When someone pushes a 49 kg indoor robot off balance, it should land on a low foot and slide, not dig in or go over. Four such feet hang under the floor plate.

- Plate underside: 30 mm above the floor, 6 mm thick, one M6 thread per foot. Its axis is the datum.
- In normal driving the foot must pass 15 mm sills, about the most that the wheels can climb, and a ramp's foot that rises 9 mm beneath it. Apart from that, the nearer the floor the better.
- A bumper's lower edge, 24 mm above the floor, can slide in to 13 mm from the axis.
- Load: 480 N on the edge of the sole, with the robot leaning 10 degrees.
- It must not mark vinyl floors.
- Needed: 20 a year.

The bumper's edge must pass over the foot, yet a lean wants a wide sole. That gives a mushroom: a neck of 26 mm, exactly what the bumper's travel leaves, and a foot of 58 mm whose top lies 23 mm above the floor, 1 mm under the bumper.

The piece is 13 mm high, so the sole runs 17 mm over the floor: 2 mm over the highest sill, and 8 mm at the ramp. The 50 mm sole has a bevelled rim that rides up on small edges.

It is round, so I turn it from acetal bar, which slides well and doesn't scratch. With 480 N on the sole's edge, 12 mm outside the neck, the 6 mm foot bends to about 37 MPa over a 26 mm width; acetal yields near 60.

A 19 mm counterbore, 5.5 mm deep, sinks an M6 button head and a large washer, so no steel meets the floor.

The model, in CadQuery:

```python
"""Skid. A mushroom with its sole on z = 0; the bumper's lip passes over the bevelled foot."""

import cadquery as cq

CLEAR = {3: 3.4, 4: 4.5, 5: 5.5, 6: 6.6, 8: 9}  # clearance holes, ISO 273
FLOOR_TOP = 36
FLOOR_T = 6
SKID_GAP = 17  # the soles pass over a sill of 15, which is what the wheels climb, and over the foot of a 1:12 ramp
SKID_D, SKID_SOLE, SKID_BEVEL, SKID_FOOT, SKID_NECK, SKID_FILLET, SKID_SEAT, SKID_BORE = 58, 50, 5, 6, 26, 1, 7.5, 19

high = FLOOR_TOP - FLOOR_T - SKID_GAP
body = (
    cq.Workplane("XZ")
    .moveTo(0, 0)
    .lineTo(SKID_SOLE / 2, 0)
    .lineTo(SKID_D / 2, SKID_BEVEL)
    .lineTo(SKID_D / 2, SKID_FOOT)
    .lineTo(SKID_NECK / 2 + SKID_FILLET, SKID_FOOT)
    .tangentArcPoint((SKID_NECK / 2, SKID_FOOT + SKID_FILLET), relative=False)
    .lineTo(SKID_NECK / 2, high)
    .lineTo(0, high)
    .close()
    .revolve(360, (0, 0, 0), (0, 1, 0))
    .faces("<Z")
    .workplane(origin=(0, 0, 0))
    .cboreHole(CLEAR[6], SKID_BORE, high - SKID_SEAT)
)

result = body
```
